An ion pump's magnets and body need a painted housing that comes off for a bake while the inlet stays bolted to its chamber, so it can't be lifted over the 152 mm inlet flange. This part covers the pump from the inlet axis to 116 mm out, where an end cover of 1.5 mm sheet is welded to it; an identical piece covers the opposite half. From the inlet axis and the flat top of the body, the neck's curved foot reaches 55.8 mm out, the yoke below is 131 mm wide and ends 151.5 mm down, and on each side the yoke has an M5 thread 58 mm out and 122.5 mm down. Light handling is the only load. Each year 800 are wanted.

Because the flange blocks the way up, the housing is split at the inlet axis and each half slides on from its end. The part is a plain U of 1.5 mm DC01, laser cut and folded twice: cheap sheet that paints well and is as thick as the end cover it is welded to.

It is 135 mm wide, which leaves 0.5 mm a side over the yoke. One screw a side, through a 6 mm hole, draws the springy skirt in. The skirts stop 7 mm above the yoke's underside, so the cover never carries the pump.

Half of a 113 mm hole surrounds the neck and clears its curved foot by 0.7 mm, so the top lies flat on the body. The edge stops 0.4 mm short of the axis, and the two halves don't jam. The skirts' lower corners are rounded to 10 mm.

CAD program (CadQuery, mm):

```python
"""Magnet cover.

The origin is on the inlet axis, in the cover's outer top face: 1.5 mm above the body's flat top.
x points out to the end cover and z up. COVER_TOP, RED_BOTTOM and RED_SCREW_Z are heights above the yoke's underside.
"""

import cadquery as cq

WIDTH = 135
COVER_TOP = 153
COVER_T, COVER_R = 1.5, 1.5
RED_GAP, RED_END, RED_BOTTOM, RED_CORNER_R, NECK_HOLE = 0.8, 116, 7, 10, 113
RED_SCREW_HOLE = 6
RED_SCREW_X = 58
RED_SCREW_Z = 29


def bent_block(width, height, radius):
    """A block standing on the hem, with the two top edges that run along x rounded."""
    return (
        cq.Workplane("XY", origin=(RED_GAP / 2, 0, RED_BOTTOM - COVER_TOP))
        .box(RED_END - RED_GAP / 2, width, height, centered=(False, True, False))
        .edges("|X and >Z")
        .fillet(radius)
    )


height = COVER_TOP - RED_BOTTOM

cover = bent_block(WIDTH, height, COVER_R + COVER_T).cut(
    bent_block(WIDTH - 2 * COVER_T, height - COVER_T, COVER_R)
)
cover = cover.edges("|Y and <Z").fillet(RED_CORNER_R)

neck_hole = cq.Workplane("XY").circle(NECK_HOLE / 2).extrude(height, both=True)
screw_holes = (
    cq.Workplane("XZ")
    .center(RED_SCREW_X, RED_SCREW_Z - COVER_TOP)
    .circle(RED_SCREW_HOLE / 2)
    .extrude(WIDTH, both=True)
)

result = cover.cut(neck_hole).cut(screw_holes)
```
